In each foot of a motion platform, a sloping 5 mm steel plate carries two leg joints. This part props that plate from behind, midway between them.

Datum: the line where the sloping plate's back meets the top of the horizontal foot plate.
- The back rises outward from the datum at 45°. The joint axes cross it 49.5 mm out and 49.5 mm up, 71 mm to either side of this part.
- The foot plate is 5 mm thick. Both plates can be slotted, and the corner between them is welded.
- Nuts behind the sloping plate leave 33 mm free on each side.
- An outer panel starts 132 mm out on the foot plate and leans toward the joints at 60°. Stay inside it.
- Each leg pushes or pulls with up to 5.4 kN.
- Dry indoor use; permanent assembly; 72 a year.

The load is push and pull between two plates at 45°, so a flat triangular plate on edge does the job. I cut it from 5 mm S235 by laser, with no bends, and tumble the edges.

Its foot is 105 mm long and its sloping edge 103 mm. If it alone took both legs at peak, the sloping edge would see 10,800 / (103 x 5) = 21 MPa.

One tab, 30 mm long, enters the foot plate. Another, 24 mm long, enters the sloping plate level with the joint axes, where the push arrives. Both stand out 4.5 mm, so they end 0.5 mm short of the far face of a 5 mm plate. They set the position for welding without a fixture.

The sharp inner corner is cut off to a 5.7 mm upright edge, which clears the weld between the two plates. The outer edge leans inward and stays clear of the panel.

CAD program (CadQuery, mm):

```python
"""Bracket rib, drawn flat. The sketch's x and y are the platform's y and z: x runs inward to the platform's centre line, y up from the floor.
The brief's datum lies at x = -779.2, y = 29; the thickness runs from z = 0 to 5."""

import math
import cadquery as cq

THICK = 5
TAB = 30
BASE_RADIUS, DECK_RADIUS = 800, 250
BASE_SPREAD, DECK_SPREAD = 71, 171  # centres of a leg's lower and upper joints, from the rib's middle plane
UPPER_Z = 470
LEG = 719
SEAT_SLOPE = 45  # of the sloping plate, from the horizontal
LOWER_Y = -math.sqrt(BASE_RADIUS**2 - BASE_SPREAD**2)
UPPER_Y = -math.sqrt(DECK_RADIUS**2 - DECK_SPREAD**2)
LOWER_Z = UPPER_Z - math.sqrt(LEG**2 - (DECK_SPREAD - BASE_SPREAD) ** 2 - (UPPER_Y - LOWER_Y) ** 2)
SEAT_NORMAL = cq.Vector(0, math.cos(math.radians(SEAT_SLOPE)), math.sin(math.radians(SEAT_SLOPE)))
YOKE_HEIGHT = 40
FOOT_Z = 24
FOOT_TOP = FOOT_Z + THICK
RIB_TAB = -825
RIB_HEAD = -858
RIB_TOE = -890
JOINT_TAB = 24
JOINT_BACK = cq.Plane(cq.Vector(0, LOWER_Y, LOWER_Z) - SEAT_NORMAL * (YOKE_HEIGHT + THICK), (1, 0, 0), SEAT_NORMAL)
JOINT_FOOT = (JOINT_BACK.origin.z - FOOT_TOP) / math.cos(math.radians(SEAT_SLOPE))


def on_edge(plane, along, out):
    """The (y, z) of a point of a slanted plate."""
    return plane.toWorldCoords((0, along, out)).toTuple()[1:]


def tab(point, width, height, angle=0):
    return (
        cq.Workplane("XY", origin=(point[0], point[1], 0))
        .transformed(rotate=(0, 0, angle))
        .rect(width, height)
        .extrude(THICK)
    )


head = (RIB_HEAD - JOINT_BACK.origin.y) / math.sin(math.radians(SEAT_SLOPE))
heel = on_edge(JOINT_BACK, JOINT_FOOT - 8, 0)

result = (
    cq.Workplane("XY")
    .polyline([(RIB_TOE, FOOT_TOP), (heel[0], FOOT_TOP), heel, on_edge(JOINT_BACK, head, 0)])
    .close()
    .extrude(THICK)
    .union(tab((RIB_TAB, FOOT_TOP), TAB, 2 * THICK - 1))
    .union(tab(on_edge(JOINT_BACK, 0, 0), JOINT_TAB, 2 * THICK - 1, -SEAT_SLOPE))
)
```
